A service socket in the back of a television is used only by repairers, and the rest of the time its opening must be shut.

The lid lies in a recess that measures 49.1 x 21.1 mm at its floor and is 4.5 mm deep. In the middle of that floor is the opening, 22 x 12 mm with corners of 2 mm, through a wall 3 mm thick. A hole for one 2.9 mm tapping screw lies 17 mm from the opening's centre, along the length. The screw's head is 2.4 mm high.

- Neither lid nor screw head may stand above the back, since the set may hang against a wall.
- The lid must not turn on its single screw or rattle.
- It needs a tool to open.
- Flame-retardant, indoors.
- 100,000 a year.

The depth of the recess sets the thickness. A plate of 2 mm plus a 2.4 mm screw head makes 4.4 mm, so the head ends 0.1 mm below the back.

The plate is 48 x 20 mm, with about half a millimetre of play to the recess, so it drops in easily. That alone would let it shift on its one screw. A hollow spigot on the underside therefore enters the opening, 21.5 x 11.5 mm at its root, with 0.25 mm of play a side. It reaches 2 mm into the 3 mm wall and so does not come out behind. Its wall is 1.25 mm; a solid block there would sink in the middle of the visible face.

It is injection moulded in ABS V0, parted at the inner face, with 2 degrees of draft on the plate's edge and the spigot's outside. The screw passes a plain 3.4 mm hole.

The part in FreeCAD (millimetres):

```python
"""Port cover."""

import math

import FreeCAD as App
import Part
from FreeCAD import Vector

PLAY = 0.25
BIG, SMALL = 3.9, 2.9  # screws for plastic
CLEAR = {BIG: 4.5, SMALL: 3.4, 3: 3.4, 4: 4.5, 5: 5.5}
PORT = (48, 20, 3)
PORT_T = 2
PORT_OPENING = (22, 12, 2)
PORT_SCREW_X = 17


def prism(points, direction):
    return Part.Face(Part.makePolygon(points + points[:1])).extrude(direction)


def block(w, h, r, z0, z1, draft=0):
    """A block w x h with corners r at z0, which narrows by draft on its way to z1."""
    t = abs(z1 - z0)
    inset = t * math.tan(math.radians(draft))
    x, y = w / 2 - r, h / 2 - r
    along_x = prism(
        [
            Vector(-x, -h / 2, 0),
            Vector(-x, h / 2, 0),
            Vector(-x, h / 2 - inset, t),
            Vector(-x, -h / 2 + inset, t),
        ],
        Vector(2 * x, 0, 0),
    )
    along_y = prism(
        [
            Vector(-w / 2, -y, 0),
            Vector(w / 2, -y, 0),
            Vector(w / 2 - inset, -y, t),
            Vector(-w / 2 + inset, -y, t),
        ],
        Vector(0, 2 * y, 0),
    )
    corners = []
    for i, (cx, cy) in enumerate([(x, y), (-x, y), (-x, -y), (x, -y)]):
        centre = Vector(cx, cy, 0)
        corner = Part.makeCone(r, r - inset, t, centre, Vector(0, 0, 1), 90)
        corner.rotate(centre, Vector(0, 0, 1), 90 * i)
        corners.append(corner)
    body = along_x.multiFuse([along_y] + corners).removeSplitter()
    body.Placement = App.Placement(
        Vector(0, 0, z0), App.Rotation(Vector(0, 0, 1), Vector(0, 0, z1 - z0))
    )
    return body


def grown(size, by):
    return size[0] + 2 * by, size[1] + 2 * by, size[2] + by


spigot = block(*grown(PORT_OPENING, -PLAY), 0, -2, 2).cut(
    block(*grown(PORT_OPENING, -1.5), -2, 0, 2)
)

cover = (
    block(*PORT, 0, PORT_T, 2)
    .fuse(spigot)  # spigot in the opening
    .cut(Part.makeCylinder(CLEAR[SMALL] / 2, PORT_T, Vector(PORT_SCREW_X, 0, 0)))
    .removeSplitter()
)

result = cover
Part.show(result)
```
